We need the stationary scroll of a dry vacuum pump, 4,000 a year. The datum is the housing's front face and the shaft's axis; angles are seen from the fan.

The mating spiral has 4.5 turns at 17 mm pitch, 3.875 mm thick, and orbits at 4.5 mm radius with 0.1 mm flank gap. Its plate lies 3.2 mm behind the datum, its tips 24.8 ahead; tip gaps are 0.2. Gas enters through a notch in that plate's rim, centred on 39°, just past the spiral's outer end. The housing offers a 198 mm register, four M6 threads at radius 112 (57°, 123°, 228°, 312°) and a 6 mm dowel there at 20°.

Central exhaust and early relief each use an 18 mm pad lifting 3 mm under a 54 mm cover. An M26 × 1.5 outlet faces left at x −108, y −19, 43 ahead. A 22 mm air-admission spool points out at 143°, 50 ahead. The fan (120 mm square, M4 screws 105 mm apart) sits 67 ahead; the cowl's M5 screws at y 93 and −127, 65 and 40 ahead; an M5 cable clip at radius 95, 247.5°, 54 ahead. Fan air must hold it near 70 °C.

Fins, ducts, valve bosses and posts all stand on the back, so I cast them in one piece in A356. The spiral needs hundredths of a millimetre, so its channel is milled from the solid and hard anodised.

The channel is 13.125 mm wide and 28 deep. That passes the orbiting wall with its gap and leaves a wall of 3.875 mm, matching its partner. A groove 2 mm wide and 1.9 deep in the tips takes a sliding seal; five narrow places near the centre grip it. The floor is 7 mm thick, with fins 20 mm high behind it to shed heat.

Both valves share one boss, and a single 12 mm cross bore meets both valve bores and ends at the outlet, so there is no piping.

A 197.96 mm spigot centres the scroll in the register, and an O-ring groove in the flange seals it. Two slots in the flange's rim let a lever part the joint, since a close-fitting spigot would otherwise have to be knocked out.

CAD program (build123d, mm):

```python
"""Fixed scroll.

z runs along the shaft toward the fan, y up and x to the right; the housing's front face, the brief's datum, lies at z = 85 (FRONT_Z).
"""

from math import cos, radians, sin, sqrt
from build123d import *

LOW, HIGH = (Align.CENTER, Align.CENTER, Align.MIN), (Align.CENTER, Align.CENTER, Align.MAX)
PITCH = {3: 0.5, 4: 0.7, 5: 0.8, 6: 1, 8: 1.25}
CLEAR = {3: 3.4, 4: 4.5, 5: 5.5, 6: 6.6, 8: 9}


def polar(r, angle):
    return r * cos(radians(angle)), r * sin(radians(angle))


def circle_of(r, count, start=0):
    return [polar(r, start + 360 * k / count) for k in range(count)]


THROW = 4.5
SPIRAL_PITCH, FIRST_RADIUS, QUARTERS = 17, 8.5, 18
FLANK_GAP, ANODISE = 0.1, 0.025  # the gap lies between the coated flanks; half of each coat grows outward
WALL = SPIRAL_PITCH / 2 - THROW - FLANK_GAP - ANODISE
CHANNEL = SPIRAL_PITCH - WALL
WALL_HEIGHT, TIP_GAP = 28, 0.2
TIP_GROOVE = 2
SEAL_HEIGHT = 2
SEAL_FLOAT = 0.1
GROOVE_DEPTH = SEAL_HEIGHT + SEAL_FLOAT - TIP_GAP
PINCHES, PINCH_W, PINCH_L = (1.5, 2.5, 3.5, 4.5, 5.5), 1.6, 2.4  # pinch points grip the seal near the centre
GROOVE_SPAN = (0.4, QUARTERS - 0.03)
TIPS_Z = 82
FLOOR_Z = TIPS_Z + WALL_HEIGHT
FRONT_Z = 85
STOCK = 2
REGISTER_D = 198
INLET_RECESS_D = 39
SCROLL_SCREWS = [polar(112, a) for a in (57, 123, 228, 312)]
DOWEL = polar(112, 20)
DOWEL_HOLES = (5.98, 6.1)
PORT_THREAD = 26
PORT_PITCH = 1.5
PORT_DEPTH = 14
PORT_FACE_D = 50
EXHAUST_X, EXHAUST_Y, EXHAUST_Z, EXHAUST_BORE = -108, -19, 128, 12
FLANGE_R, FLANGE_Z, DRUM_R, BACK_Z, BACK_FIN_Z = 119, 97, 103, 117, 137
MAIN_SEAL, SPIGOT_R, SPIGOT_CHAMFER = (203, 3), (REGISTER_D - 0.04) / 2, 0.8  # H6/g6 in the housing's register
LEVER_ANGLES, LEVER_R, LEVER_SLOT = (166, 346), 114, (10, 2)  # slots to lever the scroll off: wide, deep
PORT_D, VALVE_SEAT_Z, VALVE_BOSS_Z, VALVE_BORE, VALVE_BOSS_R = 10, 118, 140, 28, 29
VALVE_SCREWS = circle_of(23, 3, 30)
RELIEF_TURN, RELIEF_SPREAD, RELIEF_D, RELIEF_Z = 11.1, 0.028, 3.5, 116  # a second valve blows off at high inlet pressure: 275 W of gas work at most
BALLAST_ANGLE, KNOB_Z, BALLAST_BOSS_U, SPOOL_U, SPOOL_D = 143, 135, 108, 86, 22
BALLAST = Plane((0, 0, KNOB_Z), x_dir=(0, 0, 1), z_dir=(*polar(1, BALLAST_ANGLE), 0))  # its z, called u, runs out along the knob
METER_OFFSET = 6
CHECK_BORE = 6
CHECK_U = 68
SEAT_T = 5
SEAT_RECESS_D = 9.5
SEAT_SQUEEZE = 0.25
SPOOL_GAP = 0.4
SEAT_U = SPOOL_U + SPOOL_GAP + SEAT_SQUEEZE - SEAT_T
DUCT_D, DUCT_U, BALLAST_PORT_D = 4.5, 44, 3.5
BALLAST_STEPS = [(SEAT_RECESS_D, SEAT_U), (CHECK_BORE, CHECK_U), (DUCT_D, DUCT_U)]  # across, floor
KEEPER_U = 102.5
DETENT_U = 93.5
BALLAST_BOSS_W = 40
BALLAST_BOSS_Z = KNOB_Z + 21
BALLAST_FACE_D = 60
STRAP_SCREWS = [(0, -15.5), (0, 15.5)]
DETENT_D = 8
FAN_Z = 152
FAN_SCREWS = [(x, y) for x in (-52.5, 52.5) for y in (-52.5, 52.5)]
COWL_SCREWS = [(93, 150), (-127, 125)]  # y, z of the seat
CLIP_POST = (*polar(95, 247.5), BACK_FIN_Z + 2)


def arc_centre(k):
    """The centre of the spiral's k-th quarter turn: a corner of a small square."""
    return Vector(*polar(SPIRAL_PITCH / 8 * sqrt(2), 135 - 90 * k))


def spiral_point(turn, offset=0, k=None):
    """A point beside the spiral's middle line, so many quarter turns from its inner end."""
    k = int(turn) if k is None else k
    return arc_centre(k) + Vector(*polar(FIRST_RADIUS + k * SPIRAL_PITCH / 4 + offset, -90 - 90 * turn))


def spiral_arcs(start, end, offset=0):
    """The spiral's arcs from start to end: (from, middle, to, radius)."""
    spans = [(k, max(start, k), min(end, k + 1)) for k in range(int(start), int(end - 1e-9) + 1)]
    return [(*(spiral_point(t, offset, k) for t in (a, (a + b) / 2, b)), FIRST_RADIUS + k * SPIRAL_PITCH / 4 + offset) for k, a, b in spans]


def spiral_band(start, end, width, offset=0):
    """A band with round ends along the spiral."""
    outer, inner = (spiral_arcs(start, end, offset + side * width / 2) for side in (1, -1))
    with BuildSketch() as band:
        with BuildLine():
            for a, middle, b, _ in outer + inner:
                ThreePointArc(a, middle, b)
            RadiusArc(inner[0][0], outer[0][0], width / 2 + 1e-9)
            RadiusArc(outer[-1][2], inner[-1][2], width / 2 + 1e-9)
        make_face()
    return band.sketch


def spiral_crossing(k, angle):
    """Where a ray from the shaft meets the spiral's k-th quarter turn."""
    way, centre = Vector(*polar(1, angle)), arc_centre(k)
    return way * (centre.dot(way) + sqrt((FIRST_RADIUS + k * SPIRAL_PITCH / 4) ** 2 - centre.cross(way).Z ** 2))


def groove_lengths():
    """The tip groove's full-width lengths between its pinch points, in quarter turns."""
    half = lambda turn: PINCH_L / 2 / radians(90) / (FIRST_RADIUS + int(turn) * SPIRAL_PITCH / 4)
    return zip([GROOVE_SPAN[0], *[t + half(t) for t in PINCHES]], [*[t - half(t) for t in PINCHES], GROOVE_SPAN[1]])


def tip_groove_plan():
    with BuildSketch() as plan:
        add([spiral_band(*span, TIP_GROOVE) for span in groove_lengths()])
        add(spiral_band(*PINCH_SPAN, PINCH_W))
    return plan.sketch


PINCH_SPAN = (PINCHES[0] - 0.1, PINCHES[-1] + 0.1)
PORT = spiral_point(0)
RELIEF = spiral_point(RELIEF_TURN)
RELIEF_PORTS = [spiral_point(RELIEF_TURN + side * RELIEF_SPREAD) for side in (-1, 1)]
BALLAST_PORT = spiral_crossing(9, BALLAST_ANGLE)  # under the duct, in pockets that are closed to inlet and exhaust


def turned(*profile):
    """A solid of revolution about z from (radius, z) corners."""
    with BuildPart() as solid:
        with BuildSketch(Plane.XZ):
            Polygon(*profile, align=None)
        revolve(axis=Axis.Z)
    return solid.part


def tube(outer, bore, z0, z1):
    return turned((bore / 2, z0), (outer / 2, z0), (outer / 2, z1), (bore / 2, z1))


def prism(plane, corners, start, end):
    """A polygon on a plane, drawn out along the plane's normal."""
    with BuildPart() as solid:
        with BuildSketch(plane.offset(start)):
            Polygon(*corners, align=None)
        extrude(amount=end - start, dir=plane.z_dir)
    return solid.part


def pilot_depth(size, depth):
    return depth + 3 * PITCH[size]


def tapped(size, depth):
    """The room of a blind tapped hole, down from z = 0."""
    core, end = (size - PITCH[size]) / 2, -pilot_depth(size, depth)
    return turned((0, 1), (size / 2, 1), (size / 2, -depth), (core, -depth), (core, end), (0, end))


def facing(point, normal):
    return Location(Plane(point, z_dir=normal))


def groove_size(seal):
    """Outside, bore and depth of a face groove that squeezes an O-ring by 23 %."""
    bore, cord = seal
    return round(bore + 2.7 * cord, 1), bore, round(0.77 * cord, 2)


def groove(seal, z, way):
    outer, bore, depth = groove_size(seal)
    return tube(outer, bore, z, z + way * depth)


def port_room(recess=0):
    """Recess, thread and passage of a port, down from its seat."""
    core = (PORT_THREAD - PORT_PITCH) / 2
    return turned((0, 20), (INLET_RECESS_D / 2 if recess else PORT_THREAD / 2, 20), (INLET_RECESS_D / 2 if recess else PORT_THREAD / 2, 0), *([(PORT_THREAD / 2, 0)] if recess else []),
                  (PORT_THREAD / 2, -PORT_DEPTH), (core, -PORT_DEPTH), (core, -PORT_DEPTH - 2.5), (0, -PORT_DEPTH - 2.5))


def make_fixed_scroll_blank():
    """The fixed scroll's back as cast: fins, ducts, bosses and posts."""
    cone = lambda r, top, foot=FLANGE_Z - 2: turned((0, foot), (r + 0.03 * (top - foot), foot), (r, top), (0, top))
    with BuildPart() as fin:
        with BuildSketch(Plane.XY.offset(BACK_Z - 1)):
            with Locations((72, 0)):
                SlotOverall(58, 6)
        extrude(amount=BACK_FIN_Z - BACK_Z + 1, taper=2.5)
    with BuildPart() as ducts:
        for y, angle, x0, x1, width, top in ((-EXHAUST_Y, 180, 0, 90, 22, VALVE_BOSS_Z - 1), (-EXHAUST_Y, 180, 84, -EXHAUST_X + STOCK, 38, EXHAUST_Z + 18.5),
                                             (0, BALLAST_ANGLE, 20, 80, 15, KNOB_Z + 2), (0, BALLAST_ANGLE, 74, 90, 30, KNOB_Z + 14),
                                             (0, BALLAST_ANGLE, 84, BALLAST_BOSS_U + STOCK, BALLAST_BOSS_W, BALLAST_BOSS_Z), (0, 270, 95, 125, 8, BACK_Z + 3)):
            with BuildSketch(Plane.XY.offset(top)):
                with Locations(Rot(0, 0, angle) * Pos((x0 + x1) / 2, y)):
                    RectangleRounded(x1 - x0, width, 3)
            extrude(amount=(FLANGE_Z - 3 if x1 < FLANGE_R else TIPS_Z - STOCK) - top, taper=-1.5)
        add(prism(Plane.YZ, [(EXHAUST_Y - 25, EXHAUST_Z + 5), (EXHAUST_Y - 5, EXHAUST_Z + 25), (EXHAUST_Y - 25, EXHAUST_Z + 25)], EXHAUST_X - 5, -80), mode=Mode.SUBTRACT)  # room for the cowl
        with BuildSketch(Plane.XY.offset(VALVE_BOSS_Z + STOCK)):  # one boss for both valves
            SlotCenterPoint((PORT + RELIEF) / 2, RELIEF, 2 * VALVE_BOSS_R)
        extrude(amount=FLANGE_Z - VALVE_BOSS_Z, taper=-1.7)
    with BuildPart() as blank:
        add(turned((0, TIPS_Z - STOCK), (FLANGE_R, TIPS_Z - STOCK), (FLANGE_R - 0.4, FLANGE_Z), (DRUM_R + 0.6, FLANGE_Z), (DRUM_R, BACK_Z), (0, BACK_Z)))
        add([ducts.part, *[Rot(0, 0, a) * fin.part for a in (0, 67.5, 90, 112.5, 166, 247.5, 270, 292.5, 337.5)],
             *[Pos(x, y) * cone(6.5, FAN_Z + STOCK) for x, y in FAN_SCREWS], *[Pos(0, y) * cone(7, z + STOCK, TIPS_Z - STOCK) for y, z in COWL_SCREWS],
             Pos(CLIP_POST[:2]) * cone(6.5, CLIP_POST[2] + STOCK, BACK_Z - 1)])
    return blank.part


def ballast_room():
    """Spool bore, rubber seat's recess, check valve and duct, along the knob's axis."""
    return [BALLAST.location * s for s in (Pos(0, 0, SPOOL_U) * Cylinder(SPOOL_D / 2, 30, align=LOW), *[Pos(-METER_OFFSET, 0, u) * Cylinder(d / 2, SPOOL_U + 1 - u, align=LOW) for d, u in BALLAST_STEPS])]


SPIGOT = [(SPIGOT_R - SPIGOT_CHAMFER, TIPS_Z), (SPIGOT_R, TIPS_Z + SPIGOT_CHAMFER), (SPIGOT_R, FRONT_Z)]
SPOOL_SCREWS = [(KEEPER_U, 4), (DETENT_U, DETENT_D)]  # place, thread
POST_THREADS = [([(x, y, FAN_Z) for x, y in FAN_SCREWS], 4, 12), ([(0, y, z) for y, z in COWL_SCREWS], 5, 12), ([CLIP_POST], 5, 14)]  # places, thread, depth

ballast = ballast_room()
with BuildPart() as scroll:
    add(make_fixed_scroll_blank())
    add(turned((0, TIPS_Z), *SPIGOT, (150, FRONT_Z), (150, 70), (0, 70)), mode=Mode.SUBTRACT)
    with BuildSketch(Plane.XY.offset(FRONT_Z)):
        for angle in LEVER_ANGLES:
            SlotCenterPoint(polar(FLANGE_R, angle), polar(LEVER_R, angle), LEVER_SLOT[0])
    extrude(amount=LEVER_SLOT[1], mode=Mode.SUBTRACT)
    add(groove(MAIN_SEAL, FRONT_Z, 1), mode=Mode.SUBTRACT)
    with BuildSketch(Plane.XY.offset(TIPS_Z)):
        add(spiral_band(0, QUARTERS + 1, CHANNEL))
    extrude(amount=WALL_HEIGHT, mode=Mode.SUBTRACT)
    with BuildSketch(Plane.XY.offset(TIPS_Z)):
        add(tip_groove_plan(), rotation=180)
    extrude(amount=GROOVE_DEPTH, mode=Mode.SUBTRACT)
    with BuildSketch(Plane.XY.offset(VALVE_BOSS_Z)):
        SlotCenterPoint((PORT + RELIEF) / 2, RELIEF, 2 * VALVE_BOSS_R + 2)
    extrude(amount=5, mode=Mode.SUBTRACT)
    for valve, floor in ((PORT, FLOOR_Z - 1), (RELIEF, RELIEF_Z)):
        with Locations((valve.X, valve.Y, VALVE_BOSS_Z)):
            CounterBoreHole(PORT_D / 2, VALVE_BORE / 2, VALVE_BOSS_Z - VALVE_SEAT_Z, VALVE_BOSS_Z - floor)
            with Locations(*VALVE_SCREWS):
                add(tapped(4, 9), mode=Mode.SUBTRACT)
    with Locations(*[(p.X, p.Y, FLOOR_Z) for p in RELIEF_PORTS]):
        Cylinder(RELIEF_D / 2, RELIEF_Z - FLOOR_Z, align=LOW, mode=Mode.SUBTRACT)
    for places, size, depth in POST_THREADS:
        with Locations(*places):
            Cylinder(7.5, 5, align=LOW, mode=Mode.SUBTRACT)
            add(tapped(size, depth), mode=Mode.SUBTRACT)
    with Locations(*[(x, y, FLANGE_Z + 1) for x, y in SCROLL_SCREWS]):
        CounterBoreHole(CLEAR[6] / 2, 5.5, 2, 20)
    with Locations(facing((*DOWEL, FRONT_Z), (0, 0, -1))):
        Hole(DOWEL_HOLES[1] / 2, FLANGE_Z - FRONT_Z + 1)
    with Locations(facing((EXHAUST_X, EXHAUST_Y, EXHAUST_Z), (-1, 0, 0))):
        Cylinder(PORT_FACE_D / 2, 10, align=LOW, mode=Mode.SUBTRACT)
        add(port_room(), mode=Mode.SUBTRACT)
        Cylinder(EXHAUST_BORE / 2, RELIEF.X - EXHAUST_X, align=HIGH, mode=Mode.SUBTRACT)
    with Locations(BALLAST.location * Pos(0, 0, BALLAST_BOSS_U)):
        Cylinder(BALLAST_FACE_D / 2, 10, align=LOW, mode=Mode.SUBTRACT)
        with Locations(*STRAP_SCREWS):
            add(tapped(4, 8), mode=Mode.SUBTRACT)
    add(ballast, mode=Mode.SUBTRACT)
    with Locations(facing((BALLAST_PORT.X, BALLAST_PORT.Y, FLOOR_Z), (0, 0, -1))):
        Hole(BALLAST_PORT_D / 2, KNOB_Z - METER_OFFSET - FLOOR_Z)
    for u, size in SPOOL_SCREWS:
        with Locations((*polar(u, BALLAST_ANGLE), BALLAST_BOSS_Z)):
            Hole(size / 2, BALLAST_BOSS_Z - KNOB_Z)

result = scroll.part
```
